When a tracked robot climbs a wall, the wall pushes the sloping run of its belt inward. Please design the piece that backs the belt there.

Measure s along the line from the front axle to the nose axle, and depth square to that line, toward the belt. The belt carries a notched guide rib 14 mm wide, and the rib's inner face runs at depth 34.45. Two cross bars, each 12 mm long in s, have their undersides at depth 22. They are centred on s 102 and s 188, each with an M5 thread at that s, in line with the rib. Pulleys 81 mm across turn at s 0 and s 257; the second can move 4 mm either way. The side trusses are 85 mm apart.

The belt slides on the piece under 265 N, half the robot's weight, and dry carpet dust gets in. We need two a year.

Between the bars and the rib there are 12.45 mm. A flat bar 12 mm thick fills that and leaves 0.45 mm, so the belt runs free until something pushes it in. Acetal slides dry against the rib and is easily sawn and drilled. Bar sold as 12 mm is often thicker by more than that 0.45 mm, so plane it to 12 mm first.

The bar is 30 mm wide, so the 14 mm rib stays on it if the belt wanders. It runs from s 50 to s 216, with a 30 degree ramp at each end. The rib is notched, and a square end could catch a notch as the belt is pressed in.

Both screws lie right under the rib. They are countersunk, with their heads 0.3 mm below the face.

The worst bending is at the screw at s 102, where the flat face overhangs by 31 mm. There 265 N x 31 mm over 437 mm³, with the countersink taken off the width, gives 19 MPa, well within what acetal carries.

The model, in CadQuery:

```python
"""Nose shoe. Backs the guide rib on the sloping run. x is s, from the front axle. The face toward the belt is +y, and y = 0, halfway through the thickness, lies at depth 28."""

from math import radians, tan
import cadquery as cq

CLEAR = {3: 3.4, 4: 4.5, 5: 5.5, 6: 6.6}
TENSION_BAR = 188
SHOE_BAR = 102
NOSE_SHOE_ENDS, NOSE_SHOE_W, NOSE_SHOE_T, NOSE_SHOE_RAMP = (50, 216), 30, 12, 30
SUNK_D, SUNK_BELOW = 11.2, 0.3  # head of an ISO 10642 M5 screw, and how far it lies under the shoe's face

NOSE_SHOE_RUN = NOSE_SHOE_T / tan(radians(NOSE_SHOE_RAMP))
NOSE_SHOE_MOUTHS = [(0, s) for s in (SHOE_BAR, TENSION_BAR)]

(start, end), half, mouth_r = NOSE_SHOE_ENDS, NOSE_SHOE_T / 2, SUNK_D / 2 + SUNK_BELOW
shoe = (
    cq.Workplane("XY")
    .polyline([(start, -half), (end, -half), (end - NOSE_SHOE_RUN, half), (start + NOSE_SHOE_RUN, half)])
    .close()
    .extrude(NOSE_SHOE_W / 2, both=True)
    .copyWorkplane(cq.Workplane("ZX", origin=(0, half, 0)))
    .pushPoints(NOSE_SHOE_MOUTHS)
    .cskHole(CLEAR[5], 2 * mouth_r, 90)
)

result = shoe
```
